- Job: hold two pins, guide the other half's nose, and take its nut, in a hand-coupled cable connector that must be watertight to IP67. 5,000 a year, -10 to 70 °C.
- Datum: the front rim, distances backwards.
- Nose: 10.42 mm at the tip, 10.6 at the root, 8.5 long to its flange. Keyway 1.6 wide, floor at 3.8 mm radius, 7.05 deep. An O-ring at the root, 1.95 mm thick, needs about a quarter squeeze from the rim.
- The key must enter at least 1 mm before the pins do; a wrongly turned nose must stop by 0.5.
- Nut: M16 x 1.5; tightened, its mouth reaches 7.55.
- Pins 5.6 mm apart, from behind: tips at 2, collar fronts at 11, seats 2.8 x 3 mm with a 0.9 mm cone, collars 3.9.
- Boot: front at 20, shuts on a 12.5 mm neck, covers 5 mm more, resists 50 N and twist.
- Sealant fills the tail; keep trapped air off the pins.

Squeeze comes from bore depth. With the floor at 7.05 mm the 8.5 mm nose bottoms and leaves 1.45 mm for the ring, 26% less than its cord.

The material is PA6-GF30 V0. Split mould halves form the M16 thread and a core comes from each end, so bore and cup have 0.6° of draft. The bore is 10.8 mm behind a 1 mm funnel. The key, 1.4 mm wide, starts 0.5 mm behind the rim; pin tips at 2 mm give it a 1.5 mm lead.

The thread is 8.5 mm long and runs out on a 14 mm relief. Behind it stands a 17.8 mm collar with eight low bevelled ribs, beyond the nut's reach. The pins press into 2.77 mm holes through a 3.95 mm web. Two wells in the cup behind gather air and leave 1.45 mm of web. A 0.4 mm groove with two ribs across it holds the boot against pull and twist.

The part in CadQuery (millimetres):

```python
"""Male shell. z = 0 is the front of the boot (the overmould), z = 20 the rim, the brief's datum; the key is at +y."""

import math
import cadquery as cq

DRAFT = 0.6
SLOPE = math.tan(math.radians(DRAFT))
FACE_Z = 20  # the rim
CONTACT_X = 2.8
THREAD_D, PITCH = 16, 1.5
CREST_D, SHELL_FLANK_D, ROOT_D = 15.9, 14.92, 14.3  # the shell's thread: major, pitch and minor diameter
NOSE_D, BORE_D = 10.6, 10.8  # the bore guides the nose before the pins reach it
FUNNEL_D, FUNNEL_L = 11.5, 1
KEY_W, KEY_R, KEY_BACK = 1.4, 4.1, 0.5
RING_SQUEEZED = 1.45  # what is left for the ring when the nose meets the shell's floor: 26% squeeze, 15% at least
NECK_D = 12.5
TAIL_Z = -5
CUP_D = 10
MALE_CUP_Z = 9
LOCK_Z, LOCK_W, LOCK_DEPTH, LOCK_RIB = -2.5, 2, 0.4, 2  # the groove that the overmould fills
HOLE_D, HOLE_LEAD = 2.77, 0.1  # the contacts' seats
WELL_D, WELL_Y = 2.4, 2.9  # two core-outs in the cup's floor, which take the shut-in air away from the contacts
MALE_WELL_ZS = (11.5, 11.5)
SEAT_Z = 11.5  # the rim's level less the nose's length, 8.5
FLOOR_Z = SEAT_Z + RING_SQUEEZED
COLLAR_D, COLLAR_Z, COLLAR_L = 17.8, 5.5, 5
COLLAR_RIBS, COLLAR_RIB_W, COLLAR_RIB_L, COLLAR_RIB_H = 8, 2, 3.2, 0.4
COLLAR_RIB_FLANK = 38  # shallow enough to leave the split mould
RUNOUT_D, THREAD_Z = 14, 11.5


def cup_r(z):
    return CUP_D / 2 - (z - TAIL_Z) * SLOPE


def tail(cup_z):
    """Neck and tail of an insulator: a cup, with a broken groove that locks the overmould against pull and twist."""
    lock = (
        cq.Workplane("XY", origin=(0, 0, LOCK_Z))
        .circle(NECK_D)
        .circle(NECK_D / 2 - LOCK_DEPTH)
        .extrude(LOCK_W / 2, both=True)
        .cut(cq.Workplane("XY", origin=(0, 0, LOCK_Z)).box(3 * NECK_D, LOCK_RIB, 2 * LOCK_W))
    )
    return (
        cq.Workplane("XZ")
        .polyline([(CUP_D / 2, TAIL_Z), (NECK_D / 2, TAIL_Z), (NECK_D / 2, cup_z), (cup_r(cup_z), cup_z)])
        .close()
        .revolve(360, (0, 0, 0), (0, 1, 0))
        .cut(lock)
    )


def bore():
    """The room in the male shell, with its key."""
    key = (
        cq.Workplane("XY", origin=(0, KEY_R + NOSE_D / 4, FLOOR_Z))
        .placeSketch(cq.Sketch().rect(KEY_W, NOSE_D / 2).vertices().fillet(0.3))
        .extrude(FACE_Z - KEY_BACK - FLOOR_Z, taper=DRAFT)
    )
    return (
        cq.Workplane("XZ")
        .polyline([
            (0, FLOOR_Z),
            (BORE_D / 2 - (FACE_Z - FUNNEL_L - FLOOR_Z) * SLOPE, FLOOR_Z),
            (BORE_D / 2, FACE_Z - FUNNEL_L),
            (FUNNEL_D / 2, FACE_Z),
            (0, FACE_Z),
        ])
        .close()
        .revolve(360, (0, 0, 0), (0, 1, 0))
        .cut(key)
    )


def thread_form(inner_d, flank_d, outer_d, turns):
    """M16 x 1.5, right hand: the groove of the shell, or the ridge of the nut."""
    inner, outer = (PITCH / 4 + (d - flank_d) / 2 * math.tan(math.radians(30)) for d in (inner_d, outer_d))
    helix = cq.Wire.makeHelix(PITCH, turns * PITCH, THREAD_D / 2)
    return (
        cq.Workplane("XZ")
        .polyline([(inner_d / 2, -inner), (outer_d / 2, -outer), (outer_d / 2, outer), (inner_d / 2, inner)])
        .close()
        .sweep(helix, isFrenet=True)
    )


def male_thread():
    groove = thread_form(ROOT_D, SHELL_FLANK_D, THREAD_D, 1).rotate((0, 0, 0), (0, 0, 1), -90)
    thread = (
        cq.Workplane("XY", origin=(0, 0, THREAD_Z))
        .circle(CREST_D / 2)
        .extrude(FACE_Z - THREAD_Z)
        .edges("%CIRCLE")
        .chamfer(0.7)
    )
    for k in range(-1, math.ceil((FACE_Z - THREAD_Z) / PITCH) + 1):
        thread = thread.cut(groove.translate((0, 0, THREAD_Z + k * PITCH)))
    return thread


collar_end = COLLAR_Z + COLLAR_L
rib_depth = 1.5 * COLLAR_RIB_H
rib_spread = 2 * rib_depth / math.tan(math.radians(COLLAR_RIB_FLANK))
rib = (
    cq.Workplane("YZ", origin=(COLLAR_D / 2 + COLLAR_RIB_H, 0, COLLAR_Z + COLLAR_L / 2))
    .rect(COLLAR_RIB_W, COLLAR_RIB_L)
    .workplane(offset=-rib_depth)
    .rect(COLLAR_RIB_W + rib_spread, COLLAR_RIB_L + rib_spread)
    .loft(ruled=True)
)

shell = (
    cq.Workplane("XZ")
    .polyline([
        (0, MALE_CUP_Z),
        (NECK_D / 2, MALE_CUP_Z),
        (NECK_D / 2, COLLAR_Z),
        (COLLAR_D / 2, COLLAR_Z),
        (COLLAR_D / 2, collar_end),
        (RUNOUT_D / 2, collar_end),
        (RUNOUT_D / 2, THREAD_Z),
        (0, THREAD_Z),
    ])
    .close()
    .revolve(360, (0, 0, 0), (0, 1, 0))
    .edges(cq.selectors.RadiusNthSelector(-1))
    .fillet(0.3)
)
for k in range(COLLAR_RIBS):
    shell = shell.union(rib.rotate((0, 0, 0), (0, 0, 1), k * 360 / COLLAR_RIBS))

# the corner between the neck and the collar
corner = NECK_D / 2 + 0.1
shell = (
    shell.union(tail(MALE_CUP_Z))
    .edges(
        cq.selectors.BoxSelector(
            (-corner, -corner, COLLAR_Z - 0.1), (corner, corner, COLLAR_Z + 0.1), boundingbox=True
        )
    )
    .fillet(0.6)
)
shell = shell.union(male_thread()).cut(bore())

# the core-outs in the cup's floor
for y, end in zip((WELL_Y, -WELL_Y), MALE_WELL_ZS):
    well = (
        cq.Workplane("XY", origin=(0, y, MALE_CUP_Z))
        .circle(WELL_D / 2)
        .extrude(end - MALE_CUP_Z, taper=DRAFT)
    )
    shell = shell.cut(well)

# the contacts' seats, with their leads
for x in (CONTACT_X, -CONTACT_X):
    seat = cq.Workplane("XY", origin=(x, 0, MALE_CUP_Z)).circle(HOLE_D / 2).extrude(FLOOR_Z - MALE_CUP_Z)
    lead = cq.Solid.makeCone(HOLE_D / 2 + HOLE_LEAD, HOLE_D / 2, 2 * HOLE_LEAD, cq.Vector(x, 0, MALE_CUP_Z))
    shell = shell.cut(seat).cut(lead)

result = shell
```
